- Rocking arm that holds a robot's hub-motor wheel in front and a castor's arm behind. 400 a year; one shape for both sides.
- Datum: wheel axle, y forward, z up, x from the carrier's mid-plane.
- Axle: 19 mm, standing still, with a flat 8 mm below its axis. A cap, 50 x 12 mm in side view, clamps it from below by two M6 screws 34 apart.
- Pivot at y -170, z -13: two bushes, 23 mm outside, 15 deep, one from each side.
- Brake: four M5 screws at y ±40, z ±11.
- Castor arm lies on z 40, M8 at y -115 and -175.
- Rubber stops end ±4 degrees: one below at y 44, top at z -36; one above at y -12, underside at z 52.
- Static loads with the robot full: 245 N up at the tyre, 80 mm outboard, and 300 N at the castor, 62 outboard. Wheel torque 20 N m.

The wheels stand outboard, so the carrier is twisted as well as lifted: 245 x 80 + 300 x 62 = 38 N m. Its width decides how the bushes take that. At 36 mm their centres are 21 mm apart, and each sees about 2.1 kN on 20 x 15 mm, or 7 MPa, which suits plastic bushes.

The axle lies in a saddle that opens downward. Floor load presses it into 30 mm of solid metal above, and the cap holds up its inner end, which the outboard wheel tilts down. A recess 66 mm wide leaves room for the cap. The toe in front of it reaches down to z -20.5 and meets the lower stop at the end of travel.

Axle and pivot must be parallel, so I mill the part from 6061 plate and cut saddle and pivot bore in one set-up. It is symmetrical about its mid-plane, so it fits either side. Anodising protects it.

The part in CadQuery (millimetres):

```python
"""Carrier."""

import math
import cadquery as cq

SIDES = (-1, 1)


def tan(degrees):
    return math.tan(math.radians(degrees))


def grid(dx, dy):
    return [(i * dx / 2, j * dy / 2) for i in SIDES for j in SIDES]


M5_CLEAR = 5.5
CASTOR_H = 125
POST_THREAD = 21
POST_DRILLED = 26
TYRE_D = 170
AXLE_Z = TYRE_D / 2
SHANK_D = 19
AXLE_FLAT = 8
BRAKE_SCREWS = grid(80, 22)
LEAD_IN = 0.5
ROCKER_Y = -170
ROCKER_Z = 72
CARRIER_T, CARRIER_TAIL, CARRIER_NOSE, CARRIER_LOW, CARRIER_TOE, CARRIER_HIGH, CARRIER_GAP = 36, ROCKER_Y - 20, 55, -30, -20.5, CASTOR_H - AXLE_Z, 66  # from the axle
CAP_SPAN = 34
CAP_GAP = 0.5
CAP_THREAD = 17
CAP_DRILLED = 21
ARM_SCREWS = [(0, -115), (0, -175)]
BUSH_D = 23


def both_sides(half):
    """Points of the right half, then their mirror images."""
    return [*half, *[(-u, v) for u, v in reversed(half)]]


def blind_hole(d, deep, drill, drilled):
    """A tapped or reamed hole from z = 0 down, with the drilled hole and its point below it."""
    return (
        cq.Workplane("XZ")
        .polyline([(0, 0), (d / 2, 0), (d / 2, -deep), (drill / 2, -deep), (drill / 2, -drilled), (0, -drilled - drill / 2 / tan(59))])
        .close()
        .revolve(360, (0, 0), (0, 1))
    )


def m8_hole():
    return blind_hole(8, POST_THREAD, 6.8, POST_DRILLED)


CARRIER_EYE = (ROCKER_Y, ROCKER_Z - AXLE_Z)


def carrier_body():
    """Seen along the axle. Its toe and its back meet the buffers."""
    gap, roof = CARRIER_GAP / 2, CAP_GAP - AXLE_FLAT
    slot = (
        cq.Workplane("YZ", origin=(0, 0, -SHANK_D / 4 - 0.05))
        .slot2D(SHANK_D / 2 + SHANK_D + 0.1, SHANK_D + 0.1, 90)
        .extrude(CARRIER_T, both=True)
    )
    return (
        cq.Workplane("YZ")
        .polyline([(gap, roof), (gap, CARRIER_TOE), (CARRIER_NOSE, CARRIER_TOE), (CARRIER_NOSE, CARRIER_HIGH), (CARRIER_TAIL, CARRIER_HIGH), (CARRIER_TAIL, CARRIER_LOW), (-gap, CARRIER_LOW), (-gap, roof)])
        .close()
        .extrude(CARRIER_T / 2, both=True)
        .edges("|X")
        .filter(lambda e: abs(e.Center().z - roof) > 1)
        .fillet(2)
        .edges("|X")
        .filter(lambda e: abs(e.Center().z - roof) < 1)
        .fillet(7.5)
        .cut(slot)
    )


def reamed_eye(d, length):
    """A bore along x, with a lead-in at each end."""
    half = [(length / 2, 0), (length / 2, d / 2 + LEAD_IN), (length / 2 - LEAD_IN, d / 2)]
    return cq.Workplane("XY").polyline(both_sides(half)).close().revolve(360, (0, 0), (1, 0))


cap_hole, arm_hole, eye = blind_hole(6, CAP_THREAD, 5, CAP_DRILLED), m8_hole(), reamed_eye(BUSH_D, CARRIER_T)
carrier = (
    carrier_body()
    .cut(eye.translate((0, *CARRIER_EYE)))
    .cut(cq.Workplane("YZ").pushPoints(BRAKE_SCREWS).circle(M5_CLEAR / 2).extrude(CARRIER_T, both=True))
)
for side in SIDES:
    carrier = carrier.cut(cap_hole.rotate((0, 0, 0), (1, 0, 0), 180).translate((0, side * CAP_SPAN / 2, CAP_GAP - AXLE_FLAT)))
for x, y in ARM_SCREWS:
    carrier = carrier.cut(arm_hole.translate((x, y, CARRIER_HIGH)))

result = carrier
```
